- Closes the filling hole of a small water tank in the side of a robot; the user pulls it out and pushes it back with wet fingers.
- Datum: the flat seat for its head; depths run inward.
- Robot's wall: oblong hole 8 x 5 mm, in a recess 13.6 mm wide that is open toward the glass.
- Tank wall behind it: oblong hole 7 x 4 mm, from 2.3 to 5.2 mm deep; this one must be sealed. Felt lies 7.8 mm deep.
- The glass is 18.2 mm from the hole's centre; the robot's underside is 4.2 mm from it.
- A spray head stands out from the underside, 2.3 mm inward of the seat; it ends 8.8 mm from the hole's centre.
- Air must get in as water is used, but water must not run out in any attitude.
- Head of water up to 1.1 kPa: the tank reaches 115 mm from this hole to its far end.
- 50,000 a year.

It has to stretch into a rigid hole hundreds of times and seal each time, so it is moulded in silicone. The stem is 7.2 x 4.2 mm, 0.1 mm a side larger than the tank's hole. Behind the tank's wall it swells to 7.7 x 4.7 mm, which holds it in, and then tapers at 45° to 6.1 x 3.1 mm to find the hole again. This taper ends 6 mm deep, so that the lips beyond it are free to move.

The stem is hollow from outside, with 1.3 mm walls, so it gives when pushed. It ends in a duckbill. A flat end 0.8 mm thick with a slit stays shut against the water, but doesn't let air in either: the hollow is 1.6 mm wide, so each lip of the slit is 0.8 mm long and just as thick, and 1 kPa of suction moves it only about 0.001 mm. The duckbill has two lips 0.3 mm thick that slope together from 6 mm deep to 7.5 mm, 0.3 mm short of the felt. A slit 4 mm long is cut through their tip after moulding.

Each lip is 1.75 mm long. Held at its root alone, in silicone with a modulus of 2 MPa, it bends under the same suction by 1.5 x 0.001 x 1.75⁴ / (2 x 0.3³) = 0.26 mm. The ends of the slit hold it too, and leave about a third of that, 0.09 mm. So the slit opens by nearly 0.2 mm and lets air in, while water in the tank presses the two lips together.

The head is 13 x 8.4 mm and 1.3 mm thick. From it a tab 8 mm wide runs 10 mm toward the glass, past the robot's underside and the spray head, where a finger can get behind its last 5.4 mm. Two small ribs give grip, and 4 mm remain to the glass.

CAD program (CadQuery, mm):

```python
"""Filler plug. Its head lies on z = 0, its hollow stem points down, and its tab along y."""

import cadquery as cq

FILLER_L = 7
FILLER_W = 4
FILLER_IN = -56.6
FILLER_SEAT = -61.8
PLUG_L, PLUG_W, PLUG_T, PLUG_TIGHT, PLUG_BEAD, TAB_W, TAB_L = 13, 8.4, 1.3, 0.1, 0.35, 8, 10  # its tab stands free beyond the belly
BILL_TIP, BILL_EDGE, BILL_SLOPE, SLIT_DEPTH = -7.5, 0.5, 0.6, 0.3  # the duckbill; its lips are 0.3 thick


def stem(more, root, tip, draft=0):
    """Extrudes the filler's stadium, larger by more all round, from the height root to the height tip, narrowing by the draft."""
    plan = cq.Workplane("XY", origin=(0, 0, root)).slot2D(FILLER_L + 2 * more, FILLER_W + 2 * more)
    return plan.extrude(tip - root, taper=draft) if draft else plan.extrude(tip - root)


def wedge(more, root, tip, edge):
    """Extrudes a stem from the height root to the height tip, where its long sides have sloped together to the width edge."""
    foot = edge + 2 * BILL_SLOPE * abs(tip - root)
    slopes = (
        cq.Workplane("YZ")
        .polyline([(-foot / 2, root), (foot / 2, root), (edge / 2, tip), (-edge / 2, tip)])
        .close()
        .extrude(PLUG_L, both=True)
    )
    return stem(more, root, tip).intersect(slopes)


# The slit, 4 long, is cut through the duckbill's tip after moulding; it has no width, so it is not drawn
neck = FILLER_SEAT - FILLER_IN
tab = (
    cq.Workplane("XY")
    .box(TAB_W, PLUG_W / 2 + TAB_L, PLUG_T, centered=(True, False, False))
    .edges("|Z")
    .fillet(2)
)
# grip ribs
ribs = (
    cq.Workplane("XY")
    .pushPoints([(0, PLUG_W / 2 + TAB_L + 0.5 - 2 * k) for k in (1, 2)])
    .rect(TAB_W - 2, 1)
    .extrude(-0.5)
)
plug = (
    cq.Workplane("XY")
    .slot2D(PLUG_L, PLUG_W)
    .extrude(PLUG_T)
    .union(tab)
    .union(ribs)
    .union(stem(PLUG_TIGHT, 0, neck))
    .union(stem(PLUG_BEAD, neck, neck - 0.8, 45))  # ends where the lips begin
    .union(wedge(-0.8, neck, BILL_TIP, BILL_EDGE))
    .cut(wedge(-1.2, PLUG_T, BILL_TIP + SLIT_DEPTH, 0.15))
)

result = plug
```
